A servo's output shaft needs its upper bearing, just under the horn.
- Shaft: brass, 5.95 mm, endless rotation in both directions at up to 80 rpm.
- Radial load 126 N at stall, about a third of that in steady use.
- It sits in a moulded seat of glass-filled nylon, whose shape can follow the bearing up to 10.5 mm across. It must not turn there, even after the nylon has shrunk or crept.
- Between the shaft's collar and the seat's end there is 2.7 mm, of which 0.2 is needed as float. The collar keeps the bearing in.
- No oiling in service; indoors and dry.
- 200,000 a year.

Slow turning, high load and no later oiling suit porous bronze soaked in oil. It is pressed and sintered to size, and the 6.0 mm bore stays as the core rod leaves it, because cutting would smear the pores shut.

The bush is 9.0 mm across and 2.5 long. Its bore has 2.1 mm of full length, so the stall load gives 126 / (6 × 2.1) = 10 MPa.

A press fit in nylon relaxes, so it is trusted only for centring. Three round ribs, reaching 9.7 mm across, lock into grooves in the seat and stop the bush turning. They run along the pressing direction, so they come free with the die.

The end chamfers are 0.2 mm and finish in flats of 0.15, since a punch shaped to a sharp chamfer would have a feather edge and chip.

The model, in FreeCAD:

```python
"""Output bush."""

import FreeCAD as App
import Part
from FreeCAD import Vector

BUSH_BORE = 6.0
BUSH_D = 9.0
BUSH_L = 2.5
BUSH_RIBS = 3
BUSH_RIB_R = 0.5
BUSH_RIB_D = 9.7
BUSH_LAND, BUSH_EDGE = 0.15, 0.2  # each chamfer ends in a flat, so that the punches have no feather edge
UP = Vector(0, 0, 1)


def section(points):
    """Half section of a round piece, from (radius, height) corners."""
    corners = [Vector(r, 0, z) for r, z in points]
    return Part.Face(Part.makePolygon(corners + corners[:1]))


def bush_body(z, height):
    body = Part.makeCylinder(BUSH_D / 2, height, Vector(0, 0, z))
    # drawn on the -x side, the rib has its seam inside the body
    rib = Part.makeCylinder(BUSH_RIB_R, height, Vector(BUSH_RIB_R - BUSH_RIB_D / 2, 0, z))
    ribs = [rib.rotated(Vector(0, 0, 0), UP, 180 + i * 360 / BUSH_RIBS) for i in range(BUSH_RIBS)]
    return body.multiFuse(ribs).removeSplitter()


inner, outer, land, edge = BUSH_BORE / 2, BUSH_D / 2, BUSH_LAND, BUSH_EDGE
foot = [(inner + land, edge), (inner + land + edge, 0), (outer - land - edge, 0), (outer - land, edge)]
bush = bush_body(edge, BUSH_L - 2 * edge)
bush = bush.cut(Part.makeCylinder(inner, BUSH_L))
ring = section(foot + [(r, BUSH_L - z) for r, z in reversed(foot)]).revolve(Vector(0, 0, 0), UP, 360)
bush = bush.fuse(ring).removeSplitter()

result = bush
Part.show(result)
```
